- Flat mirror that steers a satellite imager's view; two a year, in series.
- Beam: 280 mm in diameter, meeting the mirror at 45°, and up to about 49° while scanning.
- Datum: the beam's centre on the turning axis. The reflecting face lies 15 mm in front of that axis.
- The motor's shaft is 20.04 mm in diameter and ends 184 mm from the datum. The motor's case begins at 230 mm.
- On the mirror nearer Earth the beam wanders up to 86 mm along the axis.
- Motor: 1.4 N m; up to 60°/s.
- Launch at 6 g, then vacuum. Low mass and a stiff face matter.

At 49° the beam's footprint is about 430 mm long, so I make the mirror 480 mm across the axis. Along the axis the motor's case allows 230 mm; I stop at 220 and keep 10 mm free. At full wander the beam's edge reaches 227 mm, so the mirror nearer Earth loses a thin sliver there. I accept that: the motor leaves little room on its side, and I keep the mirror symmetrical.

The outline has round ends, because corners would add inertia and catch hardly any light. Thickness is 30 mm, with the axis in the middle. Twelve pockets, 22 mm deep, leave an 8 mm face on ribs and cut the mass from 13.7 to 8.2 kg.

The shaft is bonded with low-outgassing epoxy into a 20.10 mm hole, 40 mm deep, in the edge, with solid metal between the pockets beside it. A press fit would spoil the face: only 5 mm of metal covers the hole, and in a 20 mm hole the 0.04 mm of interference would lift it by about 0.015 mm, over 20 wavelengths of visible light, where the wandering beam falls on the mirror nearer Earth. The 0.03 mm gap all round would let the mirror tilt by up to 0.1°, so a jig holds it square until the epoxy has set. The shaft ends 4 mm short of the hole's bottom and would shut in air, which would seep out in vacuum; a 3 mm vent runs into that space from the back, 182 mm from the datum. The epoxy is spread on the shaft, not in the hole, so that the vent stays open. At 6 g the shaft bears on the epoxy with about 23 MPa, which it can take. 6061 plate mills cleanly and its face is polished. Milling needs no tooling for two pieces.

CAD program (CadQuery, mm):

```python
"""Scan mirror. The origin is the middle of its back, and the datum lies at z = 15.
The turning axis runs along y, with the motor toward -y; the reflecting face is at z = 30."""

import cadquery as cq

MIRROR = (480, 440, 30)
MIRROR_FACE = 8
MIRROR_POCKET = (90, 90, 20)
MIRROR_SEAT = (20.1, 40)  # leaves 0.03 mm for epoxy round the 20.04 mm shaft
MIRROR_VENT = (3, 182)  # diameter, and distance from the datum: just past the shaft's end
MIRROR_POCKETS = [(x, y) for x in (-150, -50, 50, 150) for y in (-50, 50)] + [(x, y) for x in (-65, 65) for y in (-148, 148)]

length, width, t = MIRROR
piece = cq.Workplane("XY").slot2D(length, width).extrude(t)

# pockets in the back
pockets = (
    cq.Workplane("XY")
    .pushPoints(MIRROR_POCKETS)
    .rect(MIRROR_POCKET[0], MIRROR_POCKET[1])
    .extrude(t - MIRROR_FACE)
    .edges("|Z")
    .fillet(MIRROR_POCKET[2])
)
seat = cq.Workplane("XZ", origin=(0, -width / 2, t / 2)).circle(MIRROR_SEAT[0] / 2).extrude(-MIRROR_SEAT[1])
# from the back into the seat, short of the face
vent = cq.Workplane("XY", origin=(0, -MIRROR_VENT[1], 0)).circle(MIRROR_VENT[0] / 2).extrude(t / 2)

result = piece.cut(pockets).cut(seat).cut(vent)
```
